This bracket fixes a small servo to a flat face of the next link. A robot has 14 such places, at knees, shoulders, elbows, wrists and claws, so 280 are made a year.

- The servo is held either by its side or by its end. In both cases it offers two M2 threads, 16 mm apart, in each of two faces 32 mm apart.
- Beyond the threads' centres the tabs reach 2.3 mm at the side and 2.5 mm at the end. They are 4.7 mm thick; between them the case stands back at least 0.5 mm behind the centres.
- The threads' centres must lie 5.5 mm from the link's face.
- From 4 mm behind the threads' centres on, both faces carry raised covers. On one face turns a horn 22 mm across; its axis lies 13.5 mm behind the side's threads, and 6.5 mm along from the nearest. The fork on the horn passes 3.7 mm from that face and 4.5 mm from the other, so nothing on the ears may stand out further.
- The link takes M2 screws on a 16 x 16 mm square or a 16 mm circle, and has a flatted centring hole 7 mm across and 1.6 mm deep. In the hand the bracket lies crosswise.
- The servo stalls at 1.5 N m.

Side and end mounts share the same 16 mm spacing, so one bracket can serve all 14 places. It is a U: a base of 25 x 38 mm and two ears that clasp the servo, with 0.05 mm play at each face.

At stall, 1.5 N m over 16 mm is 94 N, or 47 N a screw. The heads are sunk 1.7 mm into the ears, and 1.25 mm of nylon is left to bear: 47 / (2 x 1.25) = 19 MPa. Sintered PA12 stands that for a stall.

The base is 2.8 mm thick under the tabs, which leaves 0.2 mm below the longer ones. Between the tab rows there is more height, so the base rises to 4.4 mm there. That gives the hexagonal pockets 2.4 mm of depth over a 2 mm web, enough to sink a nut or a head below the servo.

The spigot underneath has two flats at right angles, so it fits lengthwise or crosswise. The bracket is printed on its edge, with base and ears in the layers.

The model, in CadQuery:

```python
"""Servo bracket. A base on z = 0, and two ears, each with two lobes, that take a servo between them. The spigot's second flat serves in the hand, where it lies crosswise."""

import math
import cadquery as cq

M2_HOLE = 2.3
M2_SEAT = 4.4
M2_SEAT_DEPTH = 1.7
M2_POCKET = 4.3  # across flats, for a screw's head or a nut
GRID = 8  # Bioloid hole grid
WEB = 2  # plastic under each M2 head and nut
SQUARE = [(x, y) for x in (-GRID, GRID) for y in (-GRID, GRID)]
CROSS = [(GRID, 0), (0, GRID), (-GRID, 0), (0, -GRID)]  # Dynamixel horn: M2 on a circle of 16
CENTRE_HOLE = 8
LEAD_IN = 0.5
SPIGOT_D = 6.8
SPIGOT_H = 1.3
SPIGOT_FLAT = 0.8
SPIGOT_CHAMFER = 0.4
AX_FACE = 16
BRACKET_W, BRACKET_T, EAR_T, EAR_HOLE, EAR_TIP, EAR_LOBE, EAR_PLAY = 25, 2.8, 3, 5.5, 8.6, 1.5, 0.05
EAR_SHOULDER, EAR_SADDLE, BRACKET_BEVEL, BRACKET_NOTCH = 5.6, (2, 4.6), 1.8, (3, 2.4)
BRACKET_PAD, BRACKET_PAD_T = (25, 21.6), 4.4  # the base is thicker between the servo's tab rows


def mirrored(half):
    """A closed outline from the half of it that has x > 0."""
    return half + [(-x, y) for x, y in reversed(half)]


def spigot():
    """A pilot with a lead-in, raised from a face."""
    r = SPIGOT_D / 2
    flat = r - SPIGOT_FLAT
    reach = math.sqrt(r**2 - flat**2)
    mid = r * math.sqrt(0.5)
    return (
        cq.Workplane("XY")
        .moveTo(flat, -reach)
        .lineTo(flat, reach)
        .threePointArc((mid, mid), (reach, flat))
        .lineTo(-reach, flat)
        .threePointArc((-mid, -mid), (flat, -reach))
        .close()
        .extrude(-SPIGOT_H)
        .faces("<Z")
        .edges()
        .chamfer(SPIGOT_CHAMFER)
    )


def mouth(half, floor, rim):
    """A room between two cheeks, from floor to rim, with a lead-in at the rim."""
    corners = mirrored([(half, floor), (half, rim - LEAD_IN), (half + 2 * LEAD_IN, rim + LEAD_IN)])
    return cq.Workplane("YZ").polyline(corners).close().extrude(BRACKET_W / 2, both=True)


half, outside = BRACKET_W / 2, AX_FACE + EAR_T
ear = mirrored([(half, 0), (half, EAR_SHOULDER), (GRID + EAR_LOBE, EAR_TIP), (GRID - EAR_LOBE, EAR_TIP), (2 * GRID - half, EAR_SHOULDER), EAR_SADDLE])
holes = [(s * GRID, EAR_HOLE) for s in (-1, 1)]

part = (
    cq.Workplane("XZ")
    .polyline(ear)
    .close()
    .extrude(outside, both=True)
    .faces("<Z")
    .edges("|X")
    .chamfer(BRACKET_BEVEL)
    .cut(mouth(AX_FACE + EAR_PLAY, BRACKET_T, EAR_TIP))
    .union(cq.Workplane("XY").rect(*BRACKET_PAD).extrude(BRACKET_PAD_T))
    .cut(cq.Workplane("XY").pushPoints([(0, -outside), (0, outside)]).rect(*BRACKET_NOTCH).extrude(EAR_TIP))
    .cut(cq.Workplane("XZ").pushPoints(holes).circle(M2_HOLE / 2).extrude(outside, both=True))
)
for way in (-1, 1):
    seats = cq.Workplane("XZ", origin=(0, way * outside, 0)).pushPoints(holes).circle(M2_SEAT / 2)
    part = part.cut(seats.extrude(way * M2_SEAT_DEPTH))

result = (
    part.cut(cq.Workplane("XY").pushPoints(SQUARE + CROSS).circle(M2_HOLE / 2).extrude(BRACKET_T))
    .cut(
        cq.Workplane("XY", origin=(0, 0, WEB))
        .pushPoints(SQUARE + CROSS)
        .polygon(6, M2_POCKET / math.cos(math.pi / 6))
        .extrude(BRACKET_PAD_T - WEB)
    )
    .cut(cq.Workplane("XY", origin=(0, 0, 1)).circle(CENTRE_HOLE / 2).extrude(BRACKET_PAD_T))
    .union(spigot())
)
```
